It holds a camera's head from one side. x runs from the pan axis toward the arm; (rear, up) and angles from the rear are about the tilt axis. Two 12 x 24 x 6 bearings, 2 mm apart, fill x = 40.9 to 54.9; their keeper has M2.5 screws at radius 15.2, −47 and 133°. The foot, 85 below, takes a 16 mm pilot on the pan axis, M3 screws every 90° from 45° and a 2.5 mm dowel at x = −13, all at radius 13. M3 screws hold the 35 mm motor's plate at (±24.5, −58) and clips at (11.3, −34.8) and, on the foot, 7 rearward at x = 22; M2 a switch at (±7, −26.1), x = 55; M2.5 and a 2 mm peg a cable guide at radius 17.4, 43 and 223°, x = 54.6. The pulley's flag, radius 18.6, reaches x = 52.2. Its dogs, from radius 14.75, stand at 48.5 and 191.5° when level and must stop after 32.5 and 92.5°, with 410 N. Shells hook over the top. Load: 100 N at x = −2; 20,000 yearly.

Hub, upright and foot in one piece keep the two axes square without adjustment. With this many bosses that means a die casting in A380, drawn along the tilt axis, then bored, tapped and faced at the foot.

The upright is a 2.5 mm web with a 37.4 mm wide window for the motor. The strips beside it carry the head's moment, so each has a rib 4 mm wide out to x = 54.6: 100 × 52/90 mm³ = 58 MPa, well under the alloy's yield. A yoke of 22.5 mm radius ties the hub to both ribs. The foot is a channel, its floor thickest (3.2 mm) and its sides deepest at the web.

The pulley's flag runs in a curved track sunk into the yoke. One dog, 18° wide, stands straight above the axis on the hub, so its flanks at 81 and 99° give the two stop angles. A tenon, 6 mm wide and 2 mm high, on the top edge locates the shell.

The model, in CadQuery:

```python
"""Arm frame, drawn about the tilt axis: x runs to the rear, y up, and z from the pan axis out through the arm, which is the brief's x."""

import math
import cadquery as cq

TILT_Z = 140.5  # height of the tilt axis over the table
TILT_RANGE = (-30, 90)
OVERRUN = 2.5  # degrees from each limit to its hard stop
DRAFT, SHUT_OFF = 1, 3  # degrees on bosses, and where the halves of a mould slide shut on each other
ROOT_R = 0.6  # at the foot of cast bosses and ribs
CLEAR_D = 3.4
DOWEL_D = 2.5
DOWEL_PLAY = 0.05
PITCH = 2
PINION_TEETH = 16
TILT_TEETH = 64
TILT_BELT = 100


def pitch_r(teeth):
    return teeth * PITCH / (2 * math.pi)


def centres(teeth, belt):
    """From a pulley's axis to its pinion's, with the belt taut."""
    big, small, c = pitch_r(teeth), pitch_r(PINION_TEETH), 50
    for _ in range(20):
        a = math.asin((big - small) / c)
        c = (belt * PITCH - math.pi * (big + small) - 2 * a * (big - small)) / (2 * math.cos(a))
    return c


TILT_C = centres(TILT_TEETH, TILT_BELT)
SEAT_GRIP = 0.01
FLAG_SPARE = 2
SPINDLE_PILOT = 16
SPINDLE_SCREWS = [(13 * math.cos(a), 13 * math.sin(a)) for a in (math.radians(45 + 90 * k) for k in range(4))]
SPINDLE_DOWEL = (-13, 0)  # clocks the pan spindle to the foot
HOME_SCREWS = [(-7, 7.5), (7, 7.5)]
SWITCH = (4.2, 6.4, 5.4, 3)  # slotted optical switch: width, length, height, slot
DISC_Z = 54
DISC_T = 1.5
DISC_TOP = DISC_Z + DISC_T
CLIP_REACH = 7
ARM_CLIP_X = 22
TILT_BEARING = (12, 15.8, 20.6, 24, 6)  # 6901
TILT_SEAT, TILT_SPACER = 40.9, 2
TILT_HUB_R, TILT_HUB_END = 14.2, TILT_SEAT + 2 * TILT_BEARING[4] + TILT_SPACER
HUB_NOSE, HUB_LIP_R = (12.8, 40.1), 11  # the hub's end inside the pulley: radius and z; and the bore of its shoulder
TILT_KEEPER_R, TILT_KEEPER_TURN = 15.2, -47
WEB_X, WEB_T, WEB_TOP = 47.4, 2.5, 22  # the arm frame's upright
RIB_X, RIB_Y, RIB_W, EAR_BOSS_D = 54.6, 24.5, 4, 8.4  # its side ribs, and their bosses for the tension screws
YOKE_R, YOKE_Y = 22.5, (-14, -9, 15)  # the boss that ties the hub to both ribs: radius, the heights between which it takes in their ends, and its top
TRACK_R, TRACK_X, YOKE_POCKET = (14.7, 20.3), 52.8, (-33, 31)  # the flag's covered track in it: radii and floor; and the angles of a pocket like it
TRACK_SPARE = 3  # degrees that the flag stays short of its track's ends
STOP_ANGLE = 90
HUB_DOG_ARC = 18
DOG_R, HUB_DOG_TIP, DOG_X = (14.75, 17.45), 42.7, 44  # the radii between which they overlap, the end of the hub's dog, and where their angles hold
TENON_W = 6
TENON_H = 2
UPPER_CLIP = (18.3, -34.8)
FOOT_Y, FOOT_TIP, FOOT_HALF, FOOT_T, FOOT_DRAFT = DISC_TOP - TILT_Z, -18, 22.5, 3.2, 0.6
TILT_FLAG_R = 18.6
TILT_FLAG_ARC = OVERRUN - TILT_RANGE[0] + FLAG_SPARE
TILT_HOME_X = 55
TILT_GUIDE_FOOT = 17.4
TILT_GUIDE_PEG = 2


def tan(degrees):
    return math.tan(math.radians(degrees))


def polar(r, degrees):
    return r * math.cos(math.radians(degrees)), r * math.sin(math.radians(degrees))


def turned(profile):
    """A solid of revolution about z from (r, z) points; a third number rounds that corner."""
    return cq.Workplane("XZ").placeSketch(outline(profile)).revolve()


def outline(points):
    """A sketch from (x, y) points; a third number rounds that corner."""
    ring = [p[:2] for p in points]
    face = cq.Sketch().polygon(ring + ring[:1])
    for x, y, r in (p for p in points if len(p) == 3):
        face = face.reset().vertices(cq.NearestToPointSelector((x, y, 0))).fillet(r)
    return face.reset()


def sector(radii, start, end, corners):
    """A sketch of a sector of a ring; its corners are rounded by one radius inside and one outside."""
    (inner, outer), middle = radii, (start + end) / 2
    ring = (
        cq.Workplane()
        .moveTo(*polar(inner, start))
        .lineTo(*polar(outer, start))
        .threePointArc(polar(outer, middle), polar(outer, end))
        .lineTo(*polar(inner, end))
        .threePointArc(polar(inner, middle), polar(inner, start))
        .close()
    )
    face = cq.Sketch().face(ring.val())
    for r, corner in zip(radii, corners):
        for a in (start, end):
            face = face.reset().vertices(cq.NearestToPointSelector((*polar(r, a), 0))).fillet(corner)
    return face.reset()


def peg(d, tip, root, at=(0, 0), draft=DRAFT):
    """A drafted boss or core pin along z, d across at its tip."""
    wide = d / 2 + abs(root - tip) * tan(draft)
    return turned([(0, tip), (d / 2, tip), (wide, root), (0, root)]).translate((*at, 0))


def cast_boss(d, tip, face, at=(0, 0), draft=2):
    """A drafted boss that blends into the face it stands on."""
    wide, sunk = d / 2 + abs(face - tip) * tan(draft), face + math.copysign(0.3, face - tip)
    profile = [(0, tip), (d / 2, tip), (wide, face, ROOT_R), (wide + ROOT_R + 0.1, face), (wide + ROOT_R + 0.1, sunk), (0, sunk)]
    return turned(profile).translate((*at, 0))


def cast_rib(length, width, tip, face, at, turn=0, draft=3):
    """A drafted rib along x that blends into the face it stands on; its ends lie in bosses or other ribs."""
    wide, sunk = width / 2 + abs(face - tip) * tan(draft), face + math.copysign(0.3, face - tip)
    side = [(width / 2, tip), (wide, face, ROOT_R), (wide + ROOT_R + 0.1, face), (wide + ROOT_R + 0.1, sunk)]
    rib = cq.Workplane("YZ").placeSketch(outline(side + [(-p[0], *p[1:]) for p in side[::-1]])).extrude(length / 2, both=True)
    return rib.rotate((0, 0, 0), (0, 0, 1), turn).translate((*at, 0))


def rods(d, z0, z1, spots):
    return cq.Workplane("XY", origin=(0, 0, z0)).pushPoints(spots).circle(d / 2).extrude(z1 - z0)


def wedge(w, d, tip, root, at=(0, 0), draft=DRAFT, r=0):
    """A drafted rectangular rib or pocket along z, w by d at its tip."""
    grow = abs(root - tip) * tan(draft)
    sections = []
    for z, more in ((tip, 0), (root, grow)):
        section = cq.Sketch().rect(w + 2 * more, d + 2 * more)
        if r:
            section = section.vertices().fillet(r + more).reset()
        sections.append(section.moved(cq.Location((*at, z))))
    return cq.Workplane().placeSketch(*sections).loft(ruled=True)


def clip_screw(x):
    return x, CLIP_REACH


STOCK = 0.3  # left on the castings where they are machined


def bearing_seat(d, shoulder, mouth):
    """A bored seat with its lead-in."""
    return turned([(0, shoulder), (d / 2, shoulder), (d / 2, mouth - 0.3), (d / 2 + 0.3, mouth), (0, mouth)])


HOME_ANGLE = -90  # where the home switch stands
TILT_KEEPER_SCREWS, TILT_KEEPER_HOLE = [polar(side * TILT_KEEPER_R, TILT_KEEPER_TURN) for side in (-1, 1)], 6
TILT_GUIDE_TURN = TILT_KEEPER_TURN + 90
TILT_GUIDE_SCREW, TILT_GUIDE_PIN = (polar(side * TILT_GUIDE_FOOT, TILT_GUIDE_TURN) for side in (1, -1))
UPPER_CLIP_SCREW = (UPPER_CLIP[0] - CLIP_REACH, UPPER_CLIP[1])
TILT_HOME_SCREWS = [(-x, -TILT_FLAG_R - y) for x, y in HOME_SCREWS]
TILT_EARS = [(-RIB_Y, -TILT_C), (RIB_Y, -TILT_C)]


def frame_yoke():
    """The boss behind the web that carries the hub's moment into the side ribs."""
    back, reach, (low, knee, top) = WEB_X + WEB_T, RIB_Y + RIB_W / 2 + 0.2, YOKE_Y
    r = YOKE_R + 0.2
    neck = math.sqrt(r**2 - low**2)
    ring = (
        cq.Workplane()
        .moveTo(neck, low)
        .lineTo(reach, low)
        .lineTo(reach, knee)
        .lineTo(YOKE_R - 2, top)
        .lineTo(2 - YOKE_R, top)
        .lineTo(-reach, knee)
        .lineTo(-reach, low)
        .lineTo(-neck, low)
        .threePointArc((0, -r), (neck, low))
        .close()
    )
    plan = cq.Sketch().face(ring.val()).vertices().fillet(1.5).reset()
    return cq.Workplane("XY", origin=(0, 0, back)).placeSketch(plan).extrude(RIB_X - back, taper=2)


def track(start, end):
    """A curved pocket in the yoke, cored from the pulley's side; its ends lie at these angles on its floor."""
    lean = math.degrees((TRACK_X - WEB_X) * tan(2) / TILT_FLAG_R)
    mouth = sector(TRACK_R, start - lean, end + lean, (3, 1))
    pocket = cq.Workplane("XY", origin=(0, 0, WEB_X)).placeSketch(mouth).extrude(TRACK_X - WEB_X, taper=2)
    return pocket.faces(">Z").edges().fillet(0.5)


def dog(radii, start, end, root, tip):
    """A drafted sector of a ring about the tilt axis, from its root down to its tip; its flanks lie at these angles at DOG_X."""
    lean = math.degrees(abs(DOG_X - root) * tan(2) / (sum(DOG_R) / 2))
    plan = sector(radii, start - lean, end + lean, (0.4, 0.4))
    return cq.Workplane().placeSketch(plan).extrude(root - tip, taper=2).mirror("XY").translate((0, 0, root))


HUB_DOG = (STOP_ANGLE - HUB_DOG_ARC / 2, STOP_ANGLE + HUB_DOG_ARC / 2)


def hub_front():
    """The half of the hub that stands inside the pulley, with its dog."""
    hub = turned([(0, HUB_NOSE[1]), HUB_NOSE, (TILT_HUB_R, TILT_SEAT + 0.2), (TILT_HUB_R + 0.2, WEB_X), (0, WEB_X)])
    hub = hub.union(dog((TILT_HUB_R - 1, DOG_R[1]), *HUB_DOG, WEB_X, HUB_DOG_TIP))
    # where the dog meets the hub
    root = cq.selectors.BoxSelector((-4, TILT_HUB_R - 1, HUB_DOG_TIP - 0.1), (4, TILT_HUB_R + 0.6, WEB_X - 0.1))
    return hub.edges(root).fillet(0.5)


def switch_window():
    return wedge(SWITCH[0] + 1, SWITCH[1] + 2, WEB_X, RIB_X, (0, -TILT_FLAG_R - 0.7), SHUT_OFF, r=0.8)


def frame_casting():
    """The arm frame as it leaves the die."""
    back, seat, low = WEB_X + WEB_T, TILT_BEARING[3] / 2, FOOT_Y - 1
    side = [(30, low), (30, -35, 20), (26, WEB_TOP, 18), (TENON_W / 2, WEB_TOP), (TENON_W / 2, WEB_TOP + TENON_H, 0.8)]
    web = outline(side + [(-p[0], *p[1:]) for p in side[::-1]])
    frame = cq.Workplane("XY", origin=(0, 0, WEB_X)).placeSketch(web).extrude(WEB_T)
    frame = frame.cut(wedge(37.4, -TILT_C + 20 - FOOT_Y - FOOT_T, WEB_X, back, (0, (FOOT_Y + FOOT_T - TILT_C + 20) / 2), 2, r=1.5))  # window for the motor and the cables

    sections = []
    for x, high in ((WEB_X, 10), (FOOT_TIP, 1.5)):  # the foot, a channel
        less = (WEB_X - x) * tan(FOOT_DRAFT)
        floor, half = FOOT_Y + FOOT_T - less, FOOT_HALF - less
        side = [(half, low + less), (half, floor + high), (FOOT_HALF - 3.2 + less, floor + high), (FOOT_HALF - 3.2 + less, floor, 0.8)]
        sections.append(outline(side + [(-p[0], *p[1:]) for p in side[::-1]]).moved(cq.Location((0, 0, x))))
    frame = frame.union(cq.Workplane().placeSketch(*sections).loft(ruled=True))

    frame = frame.union(hub_front()).union(frame_yoke())
    frame = frame.union(peg(2 * TILT_HUB_R - 0.2, TILT_HUB_END + STOCK, RIB_X, draft=3))
    for at in TILT_KEEPER_SCREWS:
        frame = frame.union(peg(5.2, TILT_HUB_END + STOCK, RIB_X, at, 3))
    for side in (-1, 1):
        frame = frame.union(cast_rib(YOKE_Y[0] - FOOT_Y, RIB_W, RIB_X, back, (side * RIB_Y, (FOOT_Y + YOKE_Y[0]) / 2 + 2), 90))
        frame = frame.union(wedge(RIB_W + 2, 2.4, RIB_X, back, (side * RIB_Y, FOOT_Y + 1.5), 3))
    frame = frame.union(wedge(2 * RIB_Y, 2.4, RIB_X, back, (0, FOOT_Y + 1.5), 3))
    for at in TILT_EARS:
        frame = frame.union(cast_boss(EAR_BOSS_D, RIB_X, back, at))
    frame = frame.union(peg(6.2, WEB_X - 1.2, WEB_X, UPPER_CLIP_SCREW, 3))
    for at in TILT_HOME_SCREWS:
        frame = frame.union(cast_boss(4.4, TILT_HOME_X, back, at))

    frame = frame.cut(track(HOME_ANGLE - TILT_FLAG_ARC - TILT_RANGE[1] - OVERRUN - TRACK_SPARE, HOME_ANGLE - TILT_RANGE[0] + OVERRUN + TRACK_SPARE))
    frame = frame.cut(track(*YOKE_POCKET)).cut(switch_window())
    return frame.cut(turned([(0, 40), (HUB_LIP_R, 40), (HUB_LIP_R + 0.1, TILT_SEAT + STOCK), (seat - 0.65, TILT_SEAT + STOCK), (seat - STOCK, 56), (0, 56)]))


upright = cq.Plane(origin=(0, FOOT_Y, 0), xDir=(0, 0, 1), normal=(0, 1, 0))  # on the foot's underside: x toward the arm, y to the rear
frame = (
    frame_casting()
    .cut(rods(40, TILT_HUB_END, 60, [(0, 0)]))
    .cut(bearing_seat(TILT_BEARING[3] - SEAT_GRIP, TILT_SEAT, TILT_HUB_END))
    .cut(cq.Workplane().box(80, 3, 90).translate((0, FOOT_Y - 1.5, 15)))
    .cut(rods(2.5, TILT_HUB_END - TILT_KEEPER_HOLE, TILT_HUB_END, [*TILT_KEEPER_SCREWS, TILT_GUIDE_SCREW]))
    .cut(rods(TILT_GUIDE_PEG + DOWEL_PLAY, TRACK_X - 1, RIB_X, [TILT_GUIDE_PIN]))
)
for d, spots in ((2, TILT_HOME_SCREWS), (3, [*TILT_EARS, UPPER_CLIP_SCREW])):
    frame = frame.cut(rods(d, WEB_X - 2, 60, spots))
for d, spots in ((SPINDLE_PILOT, [(0, 0)]), (CLEAR_D, SPINDLE_SCREWS), (DOWEL_D + DOWEL_PLAY, [SPINDLE_DOWEL]), (3, [clip_screw(ARM_CLIP_X)])):
    frame = frame.cut(cq.Workplane(upright).pushPoints(spots).circle(d / 2).extrude(FOOT_T))

result = frame
```
